A glass lifter hangs from a chain swivel that sits 60 mm in front of its crossbar, and this part bridges that offset. It lies across an 80 × 100 mm plate centred on the crossbar. The swivel turns in a vertical bush of 25 mm outside diameter, whose 36 mm flange pushes up from below with 3.3 kN. A 100 mm round block turns above, its underside 56 mm over the plate. A steering stop stands on top, 42 mm behind the swivel's axis, and needs about 5 mm of height under the block. It is used indoors; 60 are needed a year.

The part is a short beam with one accurate vertical bore, so I saw it from 50 × 50 × 3 mm S235 tube. Fifty millimetres of height leaves 6 mm under the turning block for the stop.

Bending is small: over the crossbar's centre, 60 mm from the swivel, 3.3 kN makes 198 Nm, about 25 MPa in the tube alone. The load's entry matters more. The 36 mm flange ends 4 mm from each side wall, so little of the thin floor has to bend.

The bush's seat goes through both walls, which guides the swivel over the full height. It is reamed to 25 mm after welding, since the weld's heat would pull a finished bore out of line. The tube runs 37 mm past the swivel's axis, enough for an end cap's 11 mm plug. It is 214 mm long, with an 8 mm cross hole over the crossbar, and is zinc plated with the seat masked.

The model, in CadQuery:

```python
"""Saddle.

z runs back along the tube from its front end, and +y is up.
The swivel's axis is at z = 37 and the crossbar's centre at z = 97, from which SADDLE_FROM and CHAIN_X count.
"""

import cadquery as cq

BIG = 50
FRAME_TUBE = (BIG, 3, 6)  # across, wall, corner radius
SADDLE_FROM = -97
SADDLE_L = 214
CHAIN_X = -60
BUSH_D = 25

size, wall, radius = FRAME_TUBE
length = SADDLE_L

bore = (
    cq.Workplane("XY")
    .rect(size - 2 * wall, size - 2 * wall)
    .extrude(length)
    .edges("|Z")
    .fillet(radius - wall)
)
swivel_hole = (
    cq.Workplane("XZ", origin=(0, 0, CHAIN_X - SADDLE_FROM))
    .circle(BUSH_D / 2)
    .extrude(BIG / 2, both=True)
)
crossbar_hole = (
    cq.Workplane("YZ", origin=(0, 0, -SADDLE_FROM))
    .circle(8 / 2)
    .extrude(BIG / 2, both=True)
)

result = (
    cq.Workplane("XY")
    .rect(size, size)
    .extrude(length)
    .edges("|Z")
    .fillet(radius)
    .cut(bore)
    .cut(swivel_hole)
    .cut(crossbar_hole)
)
```
